The bow of an underwater vehicle curves down to a belly plate 3 mm thick. On each side of that plate a strip of painted foam, 17 mm wide, is left bare, and it would be scraped away on rocks and slipways. This part covers it.
- The foam's surface is a radius of 220 mm about a cross axis. Cover it from 13 to 65 degrees forward of straight down.
- M5 threads are bonded into the foam at 20 and 55 degrees, 8 mm in from its outer edge.
- It may not stand out further than the belly plate beside it.
- Sea water and grit.
- Two per vehicle, so 120 a year; one shape for both sides.

Grit wears plastic and cuts through anodising, so I use plain 316 strip, laser-cut and rolled to an inner radius of 220. At 2 mm it stays 1 mm below the face of the belly plate and doesn't catch.

It is 16 wide: flush with the foam's outer edge, and 1 mm clear of the plate. The strip is about 200 long over its 52 degrees and weighs some 50 g. Two 5.5 holes on its centre line meet the bonded threads. With the holes in the middle of the width, the same piece fits port and starboard.

CAD program (build123d, mm):

```python
"""Runner."""

import math
from build123d import *

CLEAR = {3: 3.4, 4: 4.5, 5: 5.5, 6: 6.6, 8: 9}  # ISO 273 medium
SINK = {3: 6.8, 4: 9, 5: 11.2, 6: 13.5}  # for ISO 10642 heads
RIB_R = 220
CHIN_SPAN = (13, 65)
CHIN_SCREWS = (20, 55)
RUNNER_W, RUNNER_T = 16, 2


def sin(degrees):
    return math.sin(math.radians(degrees))


def cos(degrees):
    return math.cos(math.radians(degrees))


def tan(degrees):
    return math.tan(math.radians(degrees))


def belly(degrees):
    """The way out of a rolled plate, so many degrees toward +x from straight down."""
    return Vector(sin(degrees), 0, -cos(degrees))


def hole(at, along, d, depth, **more):
    """A drilled hole; depth is that of its full diameter."""
    return {"at": Vector(at), "along": Vector(along), "d": d, "depth": depth, **more}


def clear(at, along, m, depth, sunk=False):
    return hole(at, along, CLEAR[m], depth + 1, **({"countersink": SINK[m]} if sunk else {}))


def drill(holes):
    """Takes the holes out of the part that is being built."""
    tools = []
    for h in holes:
        r, mouth = h["d"] / 2, h.get("tap", h.get("ream", h["d"])) / 2
        sink = h.get("countersink", 0) / 2
        side = [(sink, 0), (mouth, sink - mouth)] if sink else [(mouth, 0)]
        side += [(mouth, h["tap_depth"]), (r, h["tap_depth"]), (r, h["depth"])] if "tap" in h else [(mouth, h["depth"])]
        point = 0 if h.get("angle") == 180 else r / tan(59)
        section = Face(Wire.make_polygon([(x, 0, z) for x, z in [(0, 0), *side, (0, h["depth"] + point)]]))
        tools.append(Plane(h["at"], z_dir=h["along"]) * Solid.revolve(section, 360, Axis.Z))
    add(tools, mode=Mode.SUBTRACT)


def outline(points, plane=Plane.XZ):
    """A closed sketch; a third number is the radius of the arc that ends at that point."""
    with BuildSketch(plane) as sketch:
        with BuildLine():
            for a, b in zip(points, points[1:] + points[:1]):
                if len(b) == 3:
                    RadiusArc(a[:2], b[:2], b[2])
                else:
                    Line(a[:2], b)
        make_face()
    return sketch.sketch


def sector(inner, outer, span):
    """Part of a ring, between two angles from straight down."""
    a, b = span
    return [(outer * sin(a), -outer * cos(a)), (outer * sin(b), -outer * cos(b), -outer),
            (inner * sin(b), -inner * cos(b)), (inner * sin(a), -inner * cos(a), inner)]


def rolled_holes(radius, t, angles, ys):
    return [clear(belly(a) * (radius + t) + (0, y, 0), -belly(a), 5, t) for a in angles for y in ys]


RUNNER_HOLES = rolled_holes(RIB_R, RUNNER_T, CHIN_SCREWS, (0,))

with BuildPart() as part:
    extrude(outline(sector(RIB_R, RIB_R + RUNNER_T, CHIN_SPAN)), RUNNER_W / 2, both=True)
    drill(RUNNER_HOLES)

result = part.part
```
